Datum: the battery pack's centre, on the bottom plate's top face; x forward, y left, z up, in mm.
- Keeps a 98 g pack in place inside a small rover, even when the rover is turned over.
- Pack: 68 × 37 × 18.6. It enters from below through a 69 × 38 window with 2.5 corner radii.
- Its plug pair, 21 × 10.2 × 5.2, and a slack lead must stow above it. The lead goes on upward to a circuit board.
- A flap closes the window with two M3 × 10 screws at (±40, 0). They pass 5 mm of flap and plate, and are undone at every pack change.
- The 3 mm plate also has 3.4 holes at (−40, −10) and (40, 10).
- The deck's underside is at z 39.
- The cells need air.
- Yearly need: 100.

The holder is a box open to the plate's window, with a 69 × 38 mm bay and 2 mm walls. PLA is enough for a 1 N pack. It is printed on its roof, bay upward.

The pack gets 19.2 mm of height. Above it is a 6 mm loft, where a walled nest holds the plug pair and the lead lies folded. The nest and two end ledges stop the pack from rising into the loft. With the roof the box is 27.2 mm high, well under the deck.

Six 14 × 10 mm openings in the roof let air through, and the lead leaves by one of them. Lugs at both ends take the screws. The flap's screws are used again and again, so they get heat-set inserts. The two that hold the box to the plate stay put and cut their own thread in 2.3 mm pilots.

The model, in CadQuery:

```python
"""Battery holder."""

import math
import cadquery as cq

INSERT_D = 4
INSERT_HOLE_L = 7
PILOT_29 = 2.3
GAP = 0.3  # all round the plug pair in its nest
MOUTH = 0.3
PACK_L = 68
PACK_W = 37
PACK_H = 18.6
BAY_L, BAY_W, PACK_ROOM, BAY_WALL = PACK_L + 1, PACK_W + 1, PACK_H + 0.6, 2
XT30_L = 21
XT30_W = 10.2
XT30_PITCH = 5
LOFT_H, LEDGE_L, LEDGE_W, VENT_AT, VENT_SIZE = 6, 4, 18, (20, 13), (14, 10)  # over the pack, for its plug and slack lead
FLAP_SCREW_X = 40
BAY_SCREWS = [(-FLAP_SCREW_X, -10), (FLAP_SCREW_X, 10)]
PILOT_L = 9
BASE = (True, True, False)


def rounded_block(length, width, height, radius):
    """A block on the XY plane with rounded upright edges."""
    return cq.Workplane("XY").box(length, width, height, centered=BASE).edges("|Z").fillet(radius)


WINDOW_R = 2.5

height, nest = PACK_ROOM + LOFT_H, (XT30_L + 2 * GAP, XT30_W + 2 * GAP)

holder = rounded_block(BAY_L + 2 * BAY_WALL, BAY_W + 2 * BAY_WALL, height + BAY_WALL, WINDOW_R + BAY_WALL)
for x, y in BAY_SCREWS:
    lug = cq.Workplane("XY").center(x, y / 2).slot2D(abs(y) + 9, 9, 90).extrude(height + BAY_WALL)
    web = (
        cq.Workplane("XY")
        .center(x - math.copysign(2.5, x), y / 2)
        .rect(5, abs(y) + 9)
        .extrude(height + BAY_WALL)
    )
    holder = holder.union(lug).union(web)
holder = holder.cut(rounded_block(BAY_L, BAY_W, height, WINDOW_R))

# a nest for the pack's plug and two ledges; they keep the pack down
loft = cq.Workplane("XY").workplane(offset=PACK_ROOM)
plug_nest = (
    loft.rect(nest[0] + 2 * BAY_WALL, nest[1] + 2 * BAY_WALL)
    .rect(*nest)
    .extrude(LOFT_H)
    .cut(loft.rect(BAY_L, XT30_PITCH + 2.6).extrude(LOFT_H))
)
ledge_x = (BAY_L - LEDGE_L) / 2
ledges = loft.pushPoints([(-ledge_x, 0), (ledge_x, 0)]).rect(LEDGE_L, LEDGE_W).extrude(LOFT_H)
holder = holder.union(plug_nest).union(ledges)

# vents; the lead passes the front left one
vents = (
    cq.Workplane("XY")
    .rarray(VENT_AT[0], 2 * VENT_AT[1], 3, 2)
    .box(*VENT_SIZE, height + BAY_WALL, centered=BASE)
    .edges("|Z")
    .fillet(3)
)
holder = holder.cut(vents)

inserts = (
    cq.Workplane("XY")
    .pushPoints([(-FLAP_SCREW_X, 0), (FLAP_SCREW_X, 0)])
    .circle(INSERT_D / 2)
    .extrude(INSERT_HOLE_L)
)
pilots = cq.Workplane("XY").pushPoints(BAY_SCREWS).circle(PILOT_29 / 2).extrude(PILOT_L)
holder = (
    holder.cut(inserts)
    .cut(pilots)
    .faces("<Z")
    .edges("%CIRCLE")
    .filter(lambda e: e.radius() < INSERT_D / 2 + 0.01)
    .chamfer(MOUTH)
)

result = holder
```
